- Sacrificial end stop for the shoulder of a robot arm. In a runaway, a lug on the arm strikes it; a fitter then puts in a new one.
- It stands on the flat side of an iron block, over one M10 thread, 207 mm from the shoulder's axis.
- A push-in rubber pad caps it: 4 mm thick, 32 mm across, with an 18 mm stem 8 mm long. The pad's face must lie 60 mm from the block.
- Energy to absorb: 4.1 kJ, once.
- It must not yield when the drive merely stalls against it with 10.4 kN·m.
- Block and lug bear up to 300 kN.
- Dust and splashes. 400 a year, besides spares.

A stalled drive pushes with 10.4 / 0.207 = 50 kN, and the block bears 300 kN. The piece must yield between these and take up 4.1 kJ on the way. A short thick tube that upsets does this steadily; 6063-T6 is soft and ductile enough.

With 32 mm outside and 18 mm inside, the section is 550 mm². I estimate that it yields at 95 kN and has risen to 260 kN when the 50 mm hollow length is halved. That takes (95 + 260) / 2 × 25 mm = 4.4 kJ. Only 7 % is in hand, so it needs a crush test.

Length is 56 mm, which with the pad makes 60. The 18 mm bore takes the pad's stem and lets a 16 mm screw head down to a 6 mm floor with an 11 mm hole. One M10 screw holds the sleeve, so changing it is quick. It is turned from bar, counterbored and painted.

The part in OpenSCAD (millimetres):

```openscad
// J2 crush sleeve.

$fn = 96;

d = 32;
bore = 18;
long = 56;
floor = 6;
hole = 11;    // clearance for the M10 screw
edge = 0.5;
eps = 0.01;

// A turned rod with every edge that stands out chamfered.
module stepped(d, long, edge) {
    rotate_extrude()
        polygon([
            [0, 0],
            [d / 2 - edge, 0],
            [d / 2, edge],
            [d / 2, long - edge],
            [d / 2 - edge, long],
            [0, long]
        ]);
}

difference() {
    stepped(d, long, edge);

    translate([0, 0, -eps])
        cylinder(d = hole, h = long + 2 * eps);

    translate([0, 0, floor])
        cylinder(d = bore, h = long - floor + 1);
}
```
